- Upper housing of a bench balance, 3,000 a year. Datum: bench under the pan's middle; y rearward, z up.
- Meets the base at z 36; outline 224 wide, y -217 to 156.
- Pan, 185 square, skirt down to z 87, must not touch. Its ⌀28 hub and M4 screws at (±58, ±54) pass through; a roof lies at z 77. Adjusters at (±62, -87.5) need access; ⌀6 rubber plugs close their holes.
- Panel rises 21° through y -182, z 69. Up-slope from there: ⌀3.5 key stems at x ±15, ±45, ±75, and ±87.5 at 44; window 153 x 44 at 36. Takes 0.25 film, 1 mm pane.
- Display board 10.7 below panel; 2.2 x 9.5 tapping screws (±30, -1), (±93, -1), (±93, 60).
- Bubble level ⌀15 x 7 at (0, -202), z 46.
- M4 screws from below at (±60, -202, 42), (±74, 138.5, 60).
- Rear lock slot 7 x 3, z 50; a steel plate backs it, face at y 152.7.
- Keeps out 50 ml spills; wiped with ethanol.

One piece has to be housing, panel, rim and spill guard, so I mould it in ABS with 3 mm walls and 1° of draft. The rim is 191 mm inside, which leaves 3 mm round the pan. A 20 mm notch at each side lets fingers reach the pan and lets spills out. Inside the rim, 50 ml lies 1.4 mm deep; collars 3.5 mm high round the hub and screw openings stay above it. The two 6 mm holes over the adjusters have no collars, so their rubber plugs must be in to keep a spill out.

The panel has a pocket 0.4 mm deep for the film and a seat 1 mm deeper for the pane. The display board's bosses stand along the mould's pull and end in the board's plane. Their screws run at 21° to the pull, so the 1.7 mm pilots are drilled afterwards. The level sits in a tapered well that draws upward. Four bosses have 5.6 mm holes for M4 heat-set inserts, since the case will be opened for service. Only the lock slot needs a side core.

The part in build123d (millimetres):

```python
"""Cover."""

from functools import cache
from math import cos, radians, sin, tan
from build123d import *

WALL, DRAFT, EDGE_R = 3, 1, 3.5
SEAM_Z = 36
CREASE_Z = 73
SHOULDER_Z = 77.5
DECK_Z = 81.5
RIM_Z = 93
ROOT_R, RIB_ROOT_R = WALL / 2, WALL / 4  # inside corners; smaller at the rim, whose root would grow thick and sink
NOSE, BULGE, WAIST, TAIL = (104, -217), (112.5, -95), (108, -30), (108, 152)  # half width and y at the seam
REAR_Y = 157
CORNER_R = 18
NOSE_R = 28
SHOULDER_X, DECK_X = 102, 99
CONSOLE_Y, CONSOLE_R = -102, 17
RIM_IN, RIM_R, NOTCH_W = 191, 13, 20
RIM_FLARE = [(SHOULDER_Z - 0.5, 5.8), (DECK_Z + 0.5, 3.8), (DECK_Z + 4, 3), (RIM_Z, 2.5)]  # height and thickness
HUB_HOLE, OVERLOAD_HOLE, TRIM_HOLE, COLLAR_Z = 34, 9, 6, 85  # openings in the deck, and the top of the spill collars round the first two kinds
CASE_SCREWS = [(s * x, y, z) for x, y, z in ((60, -202, 42), (74, 138.5, 60)) for s in (-1, 1)]
INSERT_D = 5.6
BOSS_D = 11
LOCK_Y, LOCK_Z = 152.7, 50  # 7 x 3 security slot in the cover's rear wall, and the face of the steel behind it
SLOPE = 21
PANEL = Plane((0, -182, 69), x_dir=(1, 0, 0), z_dir=(0, -sin(radians(SLOPE)), cos(radians(SLOPE))))
PAD_LOW = (100, -15.5)
PAD_HIGH = (103.5, 77.5)
PAD_SINK = 0.4
KEY_H = 14
TARE_W = 23
STEM_D = 3.5
KEYS = {"left tare": (-75, 0, TARE_W), "right tare": (75, 0, TARE_W), "print": (-45, 0, KEY_H), "unit": (-15, 0, KEY_H), "cal": (15, 0, KEY_H),
        "setup": (45, 0, KEY_H), "power": (-87.5, 44, KEY_H), "mode": (87.5, 44, KEY_H)}  # x, s, width
WINDOW, WINDOW_S, PANE_T, PANE_LAP = (153, 44), 36, 1, 2.5
LEVEL_Y = -202
LEVEL_Z = 46
LEVEL_H = 7
WELL_D = 17
WELL_R = 1
LEVEL_S, LEVEL_NOTCH = -21.5, 13
DISPLAY_DEPTH = 10.7
PILOT_D = 1.7
PILOT_L = 8.6
DISPLAY_SCREWS = [(s * x, y) for x, y in ((30, -1), (93, -1), (93, 60)) for s in (-1, 1)]
PAN_Z = 100
FLEX_PITCH = 12
GUIDE_FRONT = (31.5, -81.5)
TRIM_SCREW_X = 62
TRIM_Y = GUIDE_FRONT[1] - FLEX_PITCH / 2
TRIM_SCREWS = [(s * TRIM_SCREW_X, TRIM_Y) for s in (-1, 1)]
OVERLOAD_STOPS = [(s * 58, t * 54) for s in (-1, 1) for t in (-1, 1)]
UP = (Align.CENTER, Align.CENTER, Align.MIN)


def outline(corners):
    """A face from corners (x, y) or (x, y, radius)."""
    with BuildSketch(mode=Mode.PRIVATE) as sketch:
        with BuildLine():
            Polyline([c[:2] for c in corners], close=True)
        make_face()
        for c in corners:
            if len(c) > 2 and c[2]:
                fillet(sketch.vertices().sort_by_distance((c[0], c[1], 0))[0], c[2])
    face = sketch.face()
    return face if face.normal_at().Z > 0 else -face


def both_sides(half):
    """The corners of a right half, followed by their mirror images."""
    return half + [(-c[0], *c[1:]) for c in reversed(half) if c[0]]


def peg(d, z0, z1, draft=DRAFT):
    """A drafted round boss or core pin: d across at z0, narrowing toward z1."""
    way = Plane((0, 0, z0), z_dir=(0, 0, 1 if z1 > z0 else -1))
    return Solid.make_cone(d / 2, d / 2 - abs(z1 - z0) * tan(radians(draft)), abs(z1 - z0), way)


def block(face, z0, z1, draft=DRAFT):
    """A drafted prism: the face lies at z0 and narrows toward z1."""
    prism = Solid.extrude(Pos(Z=z0) * face, (0, 0, z1 - z0))
    sides = prism.faces().filter_by(lambda f: abs(f.normal_at().Z) < 0.5)
    return prism.draft(sides, Plane((0, 0, z0), z_dir=(0, 0, z1 - z0)), draft)


def rounded(width, depth, radius, at=(0, 0)):
    with BuildSketch(mode=Mode.PRIVATE) as sketch:
        with Locations(at):
            RectangleRounded(width, depth, radius)
    return sketch.face()


def creases(part, z0, z1):
    """The sharp edges between two heights."""
    normals = {}
    for face in part.faces():
        for edge in face.edges().filter_by_position(Axis.Z, z0 - 0.01, z1 + 0.01):
            normals.setdefault(edge, []).append(face.normal_at(edge @ 0.5))
    return [edge for edge, sides in normals.items() if sides[0].get_angle(sides[-1]) > 35]


def plan(inset=0, side=None):
    """Outline at the seam; with side, the straighter outline of the deck at that half width."""
    shrink = WAIST[0] - side if side else inset
    back = 1.5 * shrink if side else inset
    nose_x, bulge_x = (side - 4, side + 1) if side else (NOSE[0] - inset, BULGE[0] - inset)
    return outline(both_sides([(nose_x, NOSE[1] + inset), (bulge_x, BULGE[1], 260), (WAIST[0] - shrink, WAIST[1], 500),
                               (TAIL[0] - shrink, TAIL[1] - back, CORNER_R - shrink * (0.2 if side else 1)), (0, REAR_Y + 1.5 - back, 1200)]))


def panel_z(y, depth=0):
    return PANEL.origin.Z + (y - PANEL.origin.Y) * tan(radians(SLOPE)) - depth / cos(radians(SLOPE))


def console(inset):
    """The nose and the sloping panel."""
    front, rear = NOSE[1] + inset, CONSOLE_Y - inset
    rear_x = NOSE[0] - inset + (BULGE[0] - NOSE[0]) * (rear - front) / (BULGE[1] - front)
    with BuildPart(mode=Mode.PRIVATE) as body:
        add(block(outline(both_sides([(NOSE[0] - inset, front), (rear_x, rear, CONSOLE_R - inset)])), SEAM_Z, PAN_Z + 5))
        with BuildSketch(Plane.YZ):
            add(outline([(front, SEAM_Z), (0, SEAM_Z), (0, panel_z(0, inset)), (front + 0.6, panel_z(front + 0.6, inset), NOSE_R - inset)]))
        extrude(amount=BULGE[0] + 5, both=True, mode=Mode.INTERSECT)
        top = body.faces().filter_by(lambda f: f.normal_at().Z > 0.1 or f.normal_at().Y < -0.99 and f.center().Y < front + 2)
        rim = [e for f in top for e in f.edges() if e.center().Z > SEAM_Z + 0.1 and (abs(e.center().X) > 1 or e.center().Y > rear - 5)]
        fillet(rim, max(EDGE_R - inset, 1))
    return body.part


@cache
def cover_body(inset):
    """The cover as a solid: its outside for inset 0, the room in it for inset WALL."""
    with BuildPart(mode=Mode.PRIVATE) as body:
        levels = [(SEAM_Z - 1, plan(inset - 0.5)), (CREASE_Z - inset * 0.6 - 0.8, plan(inset - 0.5)),
                  (SHOULDER_Z - inset, plan(side=SHOULDER_X - inset * 0.5)), (DECK_Z - inset, plan(side=DECK_X - inset * 0.5))]
        loft([Pos(Z=z) * face for z, face in levels], ruled=True)
        with BuildSketch(Plane.YZ):  # the shoulder sweeps up into the console
            with BuildLine():
                sweep_up = ThreePointArc((-68, CREASE_Z - 1 - inset), (-99 - inset / 3, 77.5 - inset), (-118 - inset * 0.7, 88 - inset * 0.7))
                Polyline(sweep_up @ 1, (-128, 84 - inset), (-128, SEAM_Z), (-68, SEAM_Z), sweep_up @ 0)
            make_face()
        extrude(amount=BULGE[0] + 5, both=True)
        add(block(plan(inset), SEAM_Z, PAN_Z), mode=Mode.INTERSECT)
        split(bisect_by=Plane.XZ.offset(124), keep=Keep.BOTTOM)
        add(console(inset))
        deck = creases(body.part, DECK_Z - inset, DECK_Z - inset)
        if inset:  # the corners under the shoulder
            fillet([e for e in deck if not e.is_interior] + creases(body.part, CREASE_Z - WALL, CREASE_Z - WALL / 2), ROOT_R)
        else:  # the console's root
            fillet([e for e in deck if e.is_interior], ROOT_R)
    return body.part


def keypad_outline(grow=0):
    with BuildSketch(mode=Mode.PRIVATE) as sketch:
        add(outline(both_sides([(PAD_LOW[0] + grow, PAD_LOW[1] - grow, 6 + grow), (PAD_HIGH[0] + grow, PAD_HIGH[1] + grow, 12 + grow)])))
        with Locations((0, LEVEL_S)):
            Circle(LEVEL_NOTCH - grow, mode=Mode.SUBTRACT)
        fillet(sketch.vertices().sort_by_distance((0, LEVEL_S, 0))[:2], 5 + grow)
    return sketch.face()


def panel_pocket(face, depth):
    """A pocket in the panel whose walls stand nearly along the mould's pull, so that it draws."""
    below = PANEL.offset(-depth).location
    floor, mouth = below * face, Pos(Z=(depth + 0.5) / cos(radians(SLOPE))) * below * offset(face, 0.06 * (depth + 0.5), mode=Mode.PRIVATE).face()
    return Solid.make_loft([floor.outer_wire(), mouth.outer_wire()], ruled=True)


def panel_pockets():
    """Recess for the keypad, seat for the pane, and the openings for the display and the switches' stems."""
    def sunk(width, height, radius, x, s, depth):
        return panel_pocket(rounded(width, height, radius, (x, s - depth * tan(radians(SLOPE)) / 2)), depth)
    lap = 2 * PANE_LAP + 1.4
    return [panel_pocket(keypad_outline(0.5), PAD_SINK), sunk(WINDOW[0] + lap, WINDOW[1] + lap, 2, 0, WINDOW_S, PAD_SINK + PANE_T),
            sunk(WINDOW[0], WINDOW[1] + 1, 1.5, 0, WINDOW_S, WALL + 0.5),
            *[sunk(STEM_D + 2.5, STEM_D + 4, 2.5, x, s, WALL + 0.5) for x, s, _ in KEYS.values()]]


def display_bosses():
    """Bosses that stand along the mould's pull and end in the plane of the display board."""
    seat = PANEL.offset(-DISPLAY_DEPTH)
    places = [seat.from_local_coords(at) for at in DISPLAY_SCREWS]
    return [block(rounded(4.7, 8, 2.2, (p.X, p.Y - 1.5)), p.Z + 13, p.Z - 3, 0.6).split(seat).split(PANEL.offset(0.5 - WALL), Keep.BOTTOM) for p in places]


def level_well():
    """The tube that carries the bubble level, and its bore."""
    at = Pos(0, LEVEL_Y)
    return at * peg(WELL_D + 5, 70, LEVEL_Z - 2.5, 2), at * peg(WELL_D + 0.7, 72, LEVEL_Z, 2.7)


def rim_root():
    """The round between the rim's flank and the deck; it runs out at the deck's edge."""
    foot = RIM_FLARE[1][1] + 0.1
    with BuildPart(mode=Mode.PRIVATE) as root:
        extrude(Pos(Z=DECK_Z) * plan(-WALL), 1, dir=UNDER)
        add(block(rounded(RIM_IN + 2 * foot, RIM_IN + 2 * foot, RIM_R + foot), DECK_Z, DECK_Z + 2, 14))
        fillet(root.faces().filter_by(Plane.XY).sort_by(Axis.Z)[1].inner_wires().edges(), RIB_ROOT_R)
        add(block(plan(side=DECK_X), DECK_Z, DECK_Z + 2, 40), mode=Mode.INTERSECT)
    return root.part


def shell(outside, room, fittings, inner_cuts, outer_cuts):
    """A moulded half of the housing."""
    with BuildPart(mode=Mode.PRIVATE) as half:
        add(outside)
        add(room, mode=Mode.SUBTRACT)
        add(fittings)
        add(inner_cuts + outer_cuts, mode=Mode.SUBTRACT)
    return half.part


def cover_features():
    """Outside, room, bosses, the holes that open inward and those that open outward."""
    bosses, pilots, (well, bore), within = display_bosses(), [], level_well(), Pos(Z=0.5 - WALL) * cover_body(0)
    with BuildPart(mode=Mode.PRIVATE) as outside:
        add(cover_body(0))
        add(bore, mode=Mode.SUBTRACT)
        fillet([e for e in outside.edges(Select.NEW) if e.center().Z > LEVEL_Z + LEVEL_H], WELL_R)
        # Rim round the pan, with a finger notch at each side that also drains spills
        with BuildPart() as rim:
            loft([Pos(Z=z) * rounded(RIM_IN + 2 * t, RIM_IN + 2 * t, RIM_R + t) for z, t in RIM_FLARE], ruled=True)
            add(rim_root())
            add(block(rounded(RIM_IN, RIM_IN, RIM_R), RIM_Z, DECK_Z), mode=Mode.SUBTRACT)
            fillet(rim.faces().filter_by(Plane.XY).sort_by_distance((0, 0, DECK_Z))[0].edges(), RIB_ROOT_R)
            fillet(rim.edges().group_by(Axis.Z)[-1], 0.8)
            add(block(rounded(2 * BULGE[0], NOTCH_W + 0.6, 1), RIM_Z + 1, CREASE_Z), mode=Mode.SUBTRACT)
        collared = [((0, 0), HUB_HOLE), *[(at, OVERLOAD_HOLE) for at in OVERLOAD_STOPS]]
        add([Pos(at) * peg(d + 4.6, DECK_Z - 1, COLLAR_Z, 2) for at, d in collared])
        fillet(outside.edges(Select.NEW), ROOT_R)
    openings = [Pos(at) * peg(d + 0.6, COLLAR_Z + 1, DECK_Z - WALL - 1, 2) for at, d in collared]
    openings += [Pos(at) * peg(TRIM_HOLE + 0.15, DECK_Z + 1, DECK_Z - WALL - 1) for at in TRIM_SCREWS]
    bosses.append(well & within)
    for x, y, z in CASE_SCREWS:
        roof = DECK_Z - WALL if y > 0 else panel_z(y, WALL + 1)
        bosses.append((Pos(x, y) * peg(BOSS_D + 0.5, roof + 4, z)) & within)
        pilots.append((Pos(x, y) * peg(INSERT_D, z, roof + 4, 0.4)) & cover_body(WALL))
    return outside.part, cover_body(WALL), bosses, pilots, [bore, *openings, *panel_pockets()]


def lock_slot():
    return along_y(rounded(7, 3, 1, (0, LOCK_Z)), (LOCK_Y - 2, REAR_Y + 40))


UNDER = (0, 0, -1)


def along_y(section, y):
    """A section drawn in x and z, between two values of y."""
    return Solid.extrude(Plane.XZ.offset(-y[0]) * section, (0, y[1] - y[0], 0))


with BuildPart() as cover:
    add(shell(*cover_features()))
    add(lock_slot(), mode=Mode.SUBTRACT)
    with Locations([PANEL * Pos(x, s, -DISPLAY_DEPTH) for x, s in DISPLAY_SCREWS]):  # pilot holes drilled, not cored
        Cylinder(PILOT_D / 2, PILOT_L, align=UP, mode=Mode.SUBTRACT)

result = cover.part
```
